Needed: 20,000 rails a year for the hinged edge of an easel lid. The lid's side rails are 230 mm apart and take this rail's ends in rebates 10 mm wide and 6 mm deep; a 3 mm panel lies flush with its top, 23 mm above the lower edge, and its edge stops 4.2 mm short of the rail's outer face. Two hinge leaves of 0.8 mm sheet, reaching 17 mm up the outer face and centred 87 mm either side of the middle, are each pulled off that face at the lower edge with up to 80 N and have two 2.2 x 6.5 mm screws 10 mm apart, 6.5 mm up; two feet take the same screw 114.5 mm either side of the middle, 13 mm up.

The hinge screws are the worry, since they are pulled straight out. The leaf pries about its upper edge, so 80 N at the lower edge becomes 80 x 17 / 10.5 = 130 N, or 65 N a screw. About 3.9 mm of full thread in the wood gives 65 / (3.14 x 2.2 x 3.9) = 2.4 MPa in shear, which a dense hardwood carries and a softwood would carry with less in hand. So the rail is beech, with 1.6 mm pilot holes 6.2 mm deep, drilled in a jig.

It is a moulded strip 242 mm long, 23 mm high and 10 mm thick, which fills the side rails' rebates. A rebate along the top, 3 mm high and 6 mm deep, seats the panel behind a 4 mm lip. The outer top edge is rounded to 2 mm.

The part in CadQuery (millimetres):

```python
"""Lid hinge rail."""

import cadquery as cq

SIDES = (-1, 1)
WIDTH = 250
LENGTH = 340
WALL, LIP = 10, 4  # a rebate leaves a lip
PLY = 3
END_L = WIDTH - 2 * LIP
LID_H = 23
END_R = 2
PANEL_Z = LID_H - PLY
HINGE_X = 87
LID_LEAF_SCREWS = [(-5, 6.5), (5, 6.5)]
FOOT_X = 114.5
LID_FOOT_Z = 13
PILOT = (1.6, 6.2)
ON_FACE = (True, False, False)  # boards lie flat: grain along x, outer face on z = 0


def groove(y, width, face, depth):
    """A cut along the grain in a board's inner face."""
    return cq.Workplane("XY", origin=(0, y, face - depth)).box(2 * LENGTH, width, depth, centered=ON_FACE)


def pilots(points, size=PILOT):
    """Blind holes for wood screws."""
    return cq.Workplane("XY").pushPoints(points).circle(size[0] / 2).extrude(size[1])


def lid_strip(length, radius):
    """The moulding of the lid's frame: rounded outside, rebated for the panel."""
    return (
        cq.Workplane("XY")
        .box(length, LID_H, WALL, centered=ON_FACE)
        .edges("|X and >Y and <Z")
        .fillet(radius)
        .cut(groove(PANEL_Z, PLY, WALL, WALL - LIP))
    )


rail = (
    lid_strip(END_L, END_R)
    .cut(pilots([(s * HINGE_X + x, y) for s in SIDES for x, y in LID_LEAF_SCREWS]))
    .cut(pilots([(s * FOOT_X, LID_FOOT_Z) for s in SIDES]))
)

result = rail
```
